The rotor of our 50 W servo motor needs a body between shaft and magnets.

It carries ten magnets, 4 mm wide and 16 mm long, with flat backs that lie 6.5 mm from the axis. They are glued on, and their field has to close through this part. The shaft's seat is 9.02 mm across, and the core must stay tight on it. Balance rings stand against both ends, 16 mm apart.

Peak torque is 0.48 N m and top speed 6,000 rpm. The rotor may reach about 100 °C. Annual need: 6,000.

The magnets turn with the core, so the field in it hardly changes and solid iron will do; laminations are not needed. A constant outline, 16 mm long, suits pressing and sintering, with no machining of the ten sides.

The outline is a decagon 13 mm across its flats, with corners rounded to 0.4 mm. Each flat is then 3.96 mm wide, nearly the full magnet. Peak torque puts 0.48 / 0.0065 = 74 N on ten glued faces of 63 mm², or about 0.12 MPa.

The bore is reamed to 9 mm after sintering, which makes it nominally 0.02 mm tight on the shaft. That leaves 2 mm of iron under each magnet for the field. A 0.3 mm chamfer at one end of the bore starts the press fit.

CAD program (OpenSCAD, mm):

```openscad
// Rotor core.

$fn = 96;

EDGE = 0.3;
LAYERS = 32;
SHEET = 0.5;
STACK = LAYERS * SHEET;
POLES = 10;
CORE_AF = 13;
CORE_SEAT_D = 9;
CORNER_R = 0.4;
eps = 0.01;

module core_outline() {
    offset(r = CORNER_R)
        offset(delta = -CORNER_R)
            rotate(180 / POLES)
                circle(r = CORE_AF / 2 / cos(180 / POLES), $fn = POLES);
}

module core() {
    difference() {
        linear_extrude(height = STACK)
            core_outline();

        translate([0, 0, -eps])
            cylinder(h = STACK + 2 * eps, d = CORE_SEAT_D);

        // chamfer at the top of the seat
        translate([0, 0, STACK - EDGE])
            cylinder(h = EDGE + eps, r1 = CORE_SEAT_D / 2, r2 = CORE_SEAT_D / 2 + EDGE + eps);
    }
}

core();
```
